On a vehicle with two steered front wheels, each wheel's knuckle has an arm. An electric actuator pushes one of them, and a tie rod passes the motion to the other. One part should serve both sides.

Distances are from the kingpin's axis, along the arm:
- The arm is welded to the knuckle's barrel, 45 mm across.
- The actuator's fork takes a 10 mm upright pin at 95 mm. The slot in the fork is 8.4 mm high and runs 42 mm behind the pin.
- The tie rod's end hangs on an M12 screw at 140 mm, with the middle of its eye 10.5 mm below the arm. Steering swings the arm from square to the tie rod by up to 21° one way and 49° the other.
- The actuator pushes or pulls with up to 2.5 kN. If the far wheel is jammed, the tie rod loads its arm with 1.7 kN.
- The arm works in the open, close to the ground.

Yearly need: 160.

The fork's slot asks for 8 mm plate, so only the width is left to carry the load. The worst case is the far arm with a jammed wheel: 1.7 kN at 140 mm, which is 117 mm from the barrel's face, so 200 N m. With 32 mm of width that gives 200,000 / (8 x 32² / 6) = 146 MPa while the arm is square to the tie rod. But the rod pulls 14.5 mm below the plate's middle, and once the arm is swung, part of that pull bends the plate the thin way. The peak comes at about 28° from square: 1.5 kN across the arm gives 129 MPa, and 0.8 kN along it adds 800 x 14.5 / (32 x 8² / 6) = 34 MPa of bending and 3 MPa of plain tension, 166 MPa in all. S355 leaves a factor of 2.1 beside a weld, where S235 would leave 1.4.

The outline is a straight bar with a round end, cut on the laser. The near end is hollowed to a radius of 22.6, so it sits against the barrel and locates itself for welding. The pin's hole is reamed to 10, because play there becomes play at the wheel. The screw's hole is 12.2. The plate is flat and symmetrical, so the same part fits the other side, where the pin's hole stays empty.

The model, in CadQuery:

```python
"""Steering arm."""

import math

import cadquery as cq

SEAM = 0.1
BARREL_D = 45
ARM_T = 8
ARM_W = 32
PUSH_R = 95
TIE_R = 140
PIN_D = 10

barrel_r = BARREL_D / 2 + SEAM
root_x = math.sqrt(barrel_r**2 - (ARM_W / 2) ** 2)

arm = (
    cq.Workplane("XY")
    .moveTo(root_x, -ARM_W / 2)
    .lineTo(TIE_R, -ARM_W / 2)
    .threePointArc((TIE_R + ARM_W / 2, 0), (TIE_R, ARM_W / 2))
    .lineTo(root_x, ARM_W / 2)
    .threePointArc((barrel_r, 0), (root_x, -ARM_W / 2))
    .close()
    .moveTo(TIE_R, 0)
    .circle(6.1)
    .moveTo(PUSH_R, 0)
    .circle(PIN_D / 2)
    .extrude(ARM_T / 2, both=True)
)

result = arm
```
